This part hangs a gearmotor under the deck of a small robot car. Heights run down from the deck's underside; x runs outward from the car's centre.

Deck: 3 mm acrylic, edge at x = 67.7, with 3.2 mm holes at x = 63.7, 9 mm to either side of the axle, and at x = 51.2 over the axle.

Motor: axle 11 mm down. The gearbox is 16 mm round and 12 mm long, its front face at x = 67.8. That face has two M1.6 threads, 10 mm apart and level with the axle, and a 5 mm bush standing 1.4 mm proud. Behind the gearbox the can has a flat top, 5 mm down. The motor goes in from below after your part is fixed.

The wheel spins from x = 70.3 outward, hollowed to 71.6 within 7 mm of the axle. It brings up to 17 N upward at x = 78.1, and 32 mN m at stall. Indoors; 1,000 a year.

Two faces at a right angle, one on the deck and one on the gearbox, make this a bent sheet part: 1.5 mm DC01 steel, laser cut. Between gearbox and wheel there is 2.5 mm, so this thickness leaves 1 mm to run in and also hides the bush.

The motor comes from below, so the face has a 5.4 mm slot, open at the bottom, that lets the bush slide up to the axle. Two 2 mm holes then place the gearbox.

The narrowest section is level with those holes: 18 − 5.4 − 4 = 8.6 mm. There 17 N × 9.55 mm / 3.2 mm³ gives 51 MPa, well below yield.

The foot is a rounded triangle round its three holes. An M3 head and washer reach 4.4 mm down, 0.6 mm short of the can. The outer holes end 1.6 mm from the bend and would be pulled out of round, so they are drilled after bending.

CAD program (CadQuery, mm):

```python
"""Motor bracket. z = 0 is the face that bears on the plate."""

import math
import cadquery as cq

PLATE_T = 3
M3_FREE = 3.4
BOLT_X, BOLT_Y, BOLT_INNER_X = 63.7, 9, 51.2
BRACKET_T, BRACKET_BEND_R = 1.5, 0.8
MOTOR_FACE_X, AXLE_DROP = 67.8, 14
BRACKET_FACE_W, BRACKET_EAR_R = 18, 3.2
BRACKET_SLOT_W, FACE_HOLE_D = 5.4, 2
FACE_SCREW_PITCH = 10
BOLTS = [(BOLT_X, -BOLT_Y), (BOLT_X, BOLT_Y), (BOLT_INNER_X, 0)]


def bracket_foot():
    """The flat of the bracket's foot, up to where the bend begins."""
    flank = math.atan2(BOLT_Y, BOLT_X - BOLT_INNER_X)
    tip = BOLT_INNER_X - BRACKET_EAR_R / math.sin(flank)
    bend_x = MOTOR_FACE_X - BRACKET_BEND_R
    ear_x = BOLT_X + BRACKET_EAR_R
    ear_y = (ear_x - tip) * math.tan(flank)
    edge = cq.Workplane("XY").center(bend_x - 0.5, 0).rect(1, BRACKET_FACE_W).extrude(-BRACKET_T)
    return (
        cq.Workplane("XY")
        .polyline([(tip, 0), (ear_x, -ear_y), (ear_x, ear_y)])
        .close()
        .extrude(-BRACKET_T)
        .edges("|Z and <X")
        .fillet(BRACKET_EAR_R)
        .edges("|Z and >X")
        .fillet(BRACKET_EAR_R - 0.4)
        .union(edge)
    )


def bracket_face():
    """The flat of the bracket's face, about the axle. The motor's bush slides up the open slot, and two screws place it"""
    plane = cq.Plane(origin=(MOTOR_FACE_X, 0, PLATE_T - AXLE_DROP), xDir=(0, 1, 0), normal=(1, 0, 0))
    half_w = BRACKET_FACE_W / 2
    top = AXLE_DROP - PLATE_T - BRACKET_T - BRACKET_BEND_R
    slot = (
        cq.Workplane(plane)
        .center(0, -half_w)
        .slot2D(BRACKET_FACE_W + BRACKET_SLOT_W, BRACKET_SLOT_W, 90)
        .extrude(BRACKET_T)
    )
    return (
        cq.Workplane(plane)
        .moveTo(half_w, top)
        .lineTo(half_w, 0)
        .threePointArc((0, -half_w), (-half_w, 0))
        .lineTo(-half_w, top)
        .close()
        .pushPoints([(-FACE_SCREW_PITCH / 2, 0), (FACE_SCREW_PITCH / 2, 0)])
        .circle(FACE_HOLE_D / 2)
        .extrude(BRACKET_T)
        .cut(slot)
    )


bend_x, bend_z = MOTOR_FACE_X - BRACKET_BEND_R, -BRACKET_T - BRACKET_BEND_R
outer_r = BRACKET_BEND_R + BRACKET_T
diagonal = math.sqrt(0.5)
bend = (
    cq.Workplane("XZ", origin=(bend_x, 0, bend_z))
    .moveTo(0, outer_r)
    .threePointArc((outer_r * diagonal, outer_r * diagonal), (outer_r, 0))
    .lineTo(BRACKET_BEND_R, 0)
    .threePointArc((BRACKET_BEND_R * diagonal, BRACKET_BEND_R * diagonal), (0, BRACKET_BEND_R))
    .close()
    .extrude(BRACKET_FACE_W / 2, both=True)
)

result = (
    bracket_foot()
    .union(bend)
    .union(bracket_face())
    .pushPoints(BOLTS)
    .hole(M3_FREE)
)
```
